Upper housing of a bench shaker. Points are x/y/z in mm, right, back and up from the drive axis at bench level.
- Base: the seam is level at z 64, falling forward from y -86 at 45° to z 9. Screws come up at ±83/53/64 and ±87/-106/36.
- Fan: 80 x 80 x 15, upper face at 0/0/77.5, blowing up.
- Four posts 9.2 thick at ±59/±45 and a plug within 12 x 28 at -63/0 pass through, circling at 1 mm radius. The posts carry a removable block, whose skirt, 153 x 130 with its foot at z 84, overhangs these openings and the fan.
- Key film: 165 x 52, lower edge bowed at R 260, corners R 7 above and R 12 below, sloping 40°, top edge centred at 0/-101/58. From there, eight 14 mm keys lie 16.5 to 67.5 right, 12 and 29 down; a 68 x 23 x 0.5 pane lies 39 left, 15 down.
- Control board: upright screws at 7.5, 42, 76/-79.3/54.5 and -62, 7.5, 59/-131.8/19.4.
- Spills stay out; wiped with 70% ethanol.
- 2,000 a year; one large tool.

This housing carries fan, key film and board, lets moving posts through and keeps liquid out while the block is on. One injection moulding in ABS does all of it, and the funded tool suits 2,000 a year. The wall is 2.5 mm, with 1.5° of draft.

The post openings are 14 mm wide. A 9.2 mm post circling at 1 mm leaves (14 - 9.2) / 2 - 1 = 1.4 mm. These openings, the plug's and the fan grille have curbs 1 mm high, so a shallow spill on the flat top does not run in. The block's skirt reaches past every curb and sheds what falls from above. With the block off, liquid falls straight through the grille, so none may be handled over the shaker then.

The film lies in a recess 2 mm deep. The recess, key holes and window have walls flared at 45°, so they release straight upward from the sloping panel without slides. The screw bosses stand upright for the same reason.

Key holes are 16 mm at the film, which leaves 1 mm round each 14 mm key for the film to bend. A 0.5 mm rebate brings the pane flush.

The model, in CadQuery:

```python
"""Shell."""

import math
import cadquery as cq

WALL = 2.5
HALF_W, SPLAY, REAR_Y, NOSE_Y = 102.5, 3, 73, -156  # the sides draw in by SPLAY toward the rear
BOW_R, REAR_R, FRONT_R, EDGE_R, BROW_R = 210, 22, 28, 11, 40
TOP_Z = 80
SEAM_Z = 64
CHIN_Z = 9
SLOPE = 40
SHELL_DRAFT = 1.5
SEAM_KNEE_Y, SEAM_R = -86, 32  # from here the seam falls at 45 degrees to the chin
CASE_SCREWS = [(s * x, y, z) for x, y, z in ((83, 53, 64), (87, -106, 36)) for s in (-1, 1)]
FAN = 80
FAN_HOLES = 71.5
FAN_HUB_R = 16
GRILLE_RING_R = 27
CURB_H, GATE_Y = 1, -50  # spill curbs and the gate pad under the block
PANEL = cq.Plane((0, -101, 58), (1, 0, 0), (0, -math.sin(math.radians(SLOPE)), math.cos(math.radians(SLOPE))))
RECESS = 2
OVERLAY_HALF_W = 82.5
OVERLAY_H = 52
OVERLAY_BOW_R = 260
WINDOW_AT, WINDOW, PANE, PANE_T = (-39, -15), (60, 15), (68, 23), 0.5
KEY_PITCH = 17
KEY_RISE = 0.6
KEYS = [(16.5 + k * KEY_PITCH, -12 - row * KEY_PITCH) for row in (0, 1) for k in range(4)]
KEY_SWITCH_H = 15
KEY_GAP = 0.1
KEY_HOLE = 16
STEM_TOP = KEY_RISE - KEY_GAP
BOARD_DEPTH = KEY_SWITCH_H - STEM_TOP
BOARD_ROWS = (4, -39)
BOSS_R, PILOT_D = 2.9, 2.4  # for thread-forming screws
LUG_LEG = 5
LUG_EAR = 4.5
LUG_BEND_R = 1.5
BOARD_SCREWS = [(u, v) for v, places in zip(BOARD_ROWS, ((7.5, 42, 76), (-62, 7.5, 59))) for u in places]
SHEET_T = 1.52
POSTS = [(a * 59, b * 45) for a in (-1, 1) for b in (-1, 1)]
HEADER_X = -63


def tan(degrees):
    return math.tan(math.radians(degrees))


# bent lugs hold the sloping board to upright bosses; this leads from the hole in a lug's leg to the hole in its ear
LUG_BENT = cq.Location((0, LUG_LEG, -LUG_BEND_R), (-SLOPE, 0, 0)) * cq.Location((0, LUG_EAR, LUG_BEND_R))
LUGS = [
    cq.Location(PANEL)
    * cq.Location((u, v, -BOARD_DEPTH))
    * (cq.Location() if v > 0 else cq.Location((0, 0, SHEET_T), (180, 0, 0)))
    for u, v in BOARD_SCREWS
]
LUG_SEATS = [
    cq.Vector((lug * LUG_BENT * cq.Location((0, 0, SHEET_T / 2))).toTuple()[0]) + cq.Vector(0, 0, SHEET_T / 2)
    for lug in LUGS
]
FAN_SCREWS = [(a * FAN_HOLES / 2, b * FAN_HOLES / 2) for a in (-1, 1) for b in (-1, 1)]


def bowed(half_w, rear, nose, bow_r, rear_r, front_r, splay=0):
    """An outline with a straight back and a bowed front."""
    side = nose + bow_r - math.sqrt(bow_r**2 - half_w**2)
    outline = (
        cq.Workplane()
        .moveTo(half_w, side)
        .lineTo(half_w - splay, rear)
        .lineTo(splay - half_w, rear)
        .lineTo(-half_w, side)
        .threePointArc((0, nose), (half_w, side))
        .close()
    )
    return (
        cq.Sketch()
        .face(outline.val())
        .vertices(">Y")
        .fillet(rear_r)
        .reset()
        .vertices("<Y")
        .fillet(front_r)
        .reset()
    )


def plan(inset):
    return bowed(HALF_W - inset, REAR_Y - inset, NOSE_Y + inset, BOW_R - inset, REAR_R - inset, FRONT_R - inset, SPLAY)


def fascia(grow):
    return bowed(OVERLAY_HALF_W + grow, grow, -OVERLAY_H - grow, OVERLAY_BOW_R + grow, 7 + grow, 12 + grow)


def under(line, radii):
    """All that lies under a side view's line of (y, z) points with rounded corners."""
    body = (
        cq.Workplane("YZ", origin=(-160, 0, 0))
        .polyline([(line[-1][0], -80), (line[0][0], -80), *line])
        .close()
        .extrude(320)
    )
    for (y, z), r in zip(line[1:], radii):
        body = body.edges(cq.NearestToPointSelector((0, y, z))).fillet(r)
    return body


def below_seam():
    return under(
        [(130, SEAM_Z), (SEAM_KNEE_Y, SEAM_Z), (SEAM_KNEE_Y - SEAM_Z + CHIN_Z, CHIN_Z), (-210, CHIN_Z)],
        [SEAM_R, 12],
    )


def flared(outline, top, depth):
    """A hollow in the panel with walls at 45 degrees, so that it draws upward; outline is its mouth."""
    return cq.Workplane(PANEL).workplane(offset=top).placeSketch(outline).extrude(-depth, taper=45)


def hood(inset):
    """The shell's solid form, so far inside its outer face."""
    on, top = PANEL.toWorldCoords((0, 0, RECESS - inset)), TOP_Z - inset
    side_view = [(130, top), (on.y + (top - on.z) / tan(SLOPE), top), (-175, on.z - (on.y + 175) * tan(SLOPE))]
    return (
        cq.Workplane()
        .placeSketch(plan(inset - CHIN_Z * tan(SHELL_DRAFT)))
        .extrude(TOP_Z + 5, taper=SHELL_DRAFT)
        .intersect(under(side_view, [BROW_R - inset]))
        # the rim of the roof, without the lines across it at the brow
        .faces()
        .filter(lambda f: f.normalAt().z > 0.5)
        .edges("(not |X) or >Y")
        .fillet(EDGE_R - inset)
        .cut(flared(fascia(RECESS + 0.7 + inset * tan(22.5)), RECESS + 0.5 - inset, RECESS + 0.5))
    )


def cones(points, bottom_r, top_r):
    """Upright cones, 25 high, standing on the points."""
    return cq.Workplane(
        obj=cq.Compound.makeCompound([cq.Solid.makeCone(bottom_r, top_r, 25, cq.Vector(p)) for p in points])
    )


rebate = cq.Sketch().push([WINDOW_AT]).rect(PANE[0] + 1.4, PANE[1] + 1.4).reset().vertices().fillet(3.7).reset()
openings = (
    cq.Sketch()
    .push([WINDOW_AT])
    .rect(WINDOW[0] + 2 * WALL + 1, WINDOW[1] + 2 * WALL + 1)
    .reset()
    .vertices()
    .fillet(5)
    .reset()
    .push(KEYS)
    .circle(KEY_HOLE / 2)
    .reset()
)
bosses = (
    cones(CASE_SCREWS, 3.6, 3.9)
    .cut(cones(CASE_SCREWS, 1.45, 1.2))
    .union(cones(LUG_SEATS, BOSS_R, BOSS_R + 0.3))
    .intersect(hood(1))
)
pilots = cones(LUG_SEATS, PILOT_D / 2, PILOT_D / 2 - 0.25).intersect(hood(WALL - 0.3))

shell = hood(0).cut(hood(WALL)).cut(below_seam()).union(bosses).cut(pilots)

# under the overlay: holes for the key stems, the window and the pane's rebate
shell = shell.cut(flared(openings, 0, WALL + 0.2)).cut(flared(rebate, 0, PANE_T))

# openings under the block for posts, plug and air, each with a curb
roof = cq.Workplane("XY", origin=(0, 0, TOP_Z))
curbs = (
    cq.Sketch()
    .push([(HEADER_X, 0)])
    .rect(19, 35)
    .reset()
    .vertices()
    .fillet(4.5)
    .reset()
    .push(POSTS)
    .circle(9)
    .reset()
    .circle(FAN / 2 + 0.5)
    .push([(0, GATE_Y)])
    .circle(4)
    .reset()
)
vents = (
    cq.Sketch()
    .push([(HEADER_X, 0)])
    .rect(16, 32)
    .reset()
    .vertices()
    .fillet(3)
    .reset()
    .circle(FAN / 2 - 1.5)
    .circle(GRILLE_RING_R + 1, mode="s")
    .circle(GRILLE_RING_R - 1)
    .circle(FAN_HUB_R, mode="s")
    .rect(FAN, 2.5, 45, mode="s")
    .rect(FAN, 2.5, 135, mode="s")
    .push(POSTS)
    .circle(7)
    .reset()
)
shell = shell.union(roof.placeSketch(curbs).extrude(CURB_H, taper=10))
shell = shell.cut(roof.placeSketch(vents).extrude(WALL, both=True))
shell = shell.copyWorkplane(roof).pushPoints(FAN_SCREWS).cskHole(2 * 2.7, 2 * 3.6, 90, WALL + 1)

result = shell
```
